- Spins under a spray head and throws crop liquid off its rim as drops. Up to 6 L/min falls on its middle; speed, from 1,000 to 16,000 rpm, sets the drop size.
- Datum: the shaft's shoulder, level with the lower rim of the housing's skirt. The skirt is 47 mm across outside.
- Shaft: 5 mm, pointing down. Below the shoulder it has a flat, 2 mm from the axis, for 7 mm; then an M4 thread for a nut.
- A collar with a bore of 11.6 to 12 mm hangs round the shaft, from 23 to 17 mm above the datum. Liquid must not climb through it to the motor.
- Torque: 0.18 N m at most.
- Pesticides, grit. 6,000 a year.

Drops of even size need liquid that leaves at rim speed, in many equal streams. A disc of 64 mm at 16,000 rpm reaches 54 m/s. Its upper face has 24 ribs, 3 mm high, that drive the liquid outward between them. Near the rim each rib is interrupted for 1.5 mm, and this notch helps to break the streams into drops.

Acetal suits: it is light, resists the chemicals and moulds accurately, ribs included. Stress from spinning is low. For a plain disc it is about 0.42 x 1,410 kg/m³ x 54² = 1.7 MPa, and roughly double at the bore.

The face lies 5 mm below the skirt, so the ribs pass it with 2 mm to spare. A hub rises 26 mm round the shaft and ends 4 mm inside the collar, with about 0.8 mm of gap all round. Liquid would have to climb this spinning gap to reach the motor.

A D-shaped bore takes the torque. It ends in a step that rests on the shaft's shoulder, and the nut clamps the disc against it from below. This step can't bear the nut's full pull: only the sliver beyond the flat, 0.9 mm², meets the shoulder, and acetal of 65 MPa yields there at about 60 N. An M4 nut at 1 N m pulls with some 1,250 N. Under a plain underside it crushes the step until it meets the end of the flat, 0.5 mm further up, and the ribs keep only 1.5 mm to the skirt. So the underside has a recess for the nut, 9 mm wide and 0.4 mm deep. The nut stops on the shaft and squeezes the disc by only 0.1 mm, and the ribs keep at least 1.9 mm to the skirt.

The part in build123d (millimetres):

```python
"""Disc. Liquid runs out between the ribs; the notch near their ends cuts it into drops.

z = 0 is the upper face, 5 mm below the shaft's shoulder. HOUSING_FLOOR and DISC_Z are heights in the spray head, where the shoulder lies at -324.
"""

from build123d import *

HOUSING_FLOOR = (-298, -301)
DISC_D = 64
DISC_T = 2.5
DISC_Z = -329
DISC_RIBS = 24
DISC_SHAFT = 5
NUT_RECESS = (9, 0.4)  # width, depth; lets the nut stop on the end of the shaft's flat, at z = -2, before it crushes the step
CUT = Mode.SUBTRACT


def level(z):
    return Plane.XY.offset(z)


def upright(face):
    return face if face.normal_at().Z > 0 else -face


def outline(corners, plane=Plane.XY):
    """A polygon; a corner with a third number is rounded to that radius."""
    if sum(a[0] * b[1] - a[1] * b[0] for a, b in zip(corners, [*corners[1:], corners[0]])) < 0:
        corners = corners[::-1]
    with BuildSketch() as sketch:
        Polygon(*[c[:2] for c in corners], align=None)
        for x, y, radius in (c for c in corners if len(c) == 3):
            fillet(sketch.vertices().sort_by_distance((x, y, 0))[0], radius)
    return plane * upright(sketch.face())


def block(x0, x1, y0, y1, z0, z1, mode=Mode.ADD):
    with Locations(((x0 + x1) / 2, (y0 + y1) / 2, (z0 + z1) / 2)):
        return Box(abs(x1 - x0), abs(y1 - y0), abs(z1 - z0), mode=mode)


def turned(profile, mode=Mode.ADD):
    """A profile of (radius, z), revolved about Z."""
    return revolve(outline(profile, Plane.XZ), Axis.Z, mode=mode)


def d_section(d, flat, z):
    with BuildSketch() as section:
        Circle(d / 2)
        with Locations((flat + d, 0)):
            Rectangle(2 * d, 2 * d, mode=CUT)
    return level(z) * upright(section.face())


def disc_rib():
    with BuildPart() as rib:
        block(14, DISC_D / 2 - 5, -0.6, 0.6, 0, 3)
        block(DISC_D / 2 - 3.5, DISC_D / 2 - 0.5, -0.6, 0.6, 0, 3)
    return rib.part


DISC_HUB = HOUSING_FLOOR[1] - 2 - DISC_Z

with BuildPart() as disc:
    nut_seat = NUT_RECESS[1] - DISC_T
    turned([(0, nut_seat), (NUT_RECESS[0] / 2, nut_seat), (NUT_RECESS[0] / 2, -DISC_T), (DISC_D / 2, -DISC_T), (DISC_D / 2 - 0.1, 0), (5.6, 0, 2), (5.1, DISC_HUB), (DISC_SHAFT / 2 + 0.4, DISC_HUB), (DISC_SHAFT / 2 + 0.1, 5), (0, 5)])
    with PolarLocations(0, DISC_RIBS):
        add(disc_rib())
    extrude(d_section(DISC_SHAFT + 0.1, 2.05, -3), 9, mode=CUT)

result = disc.part
```
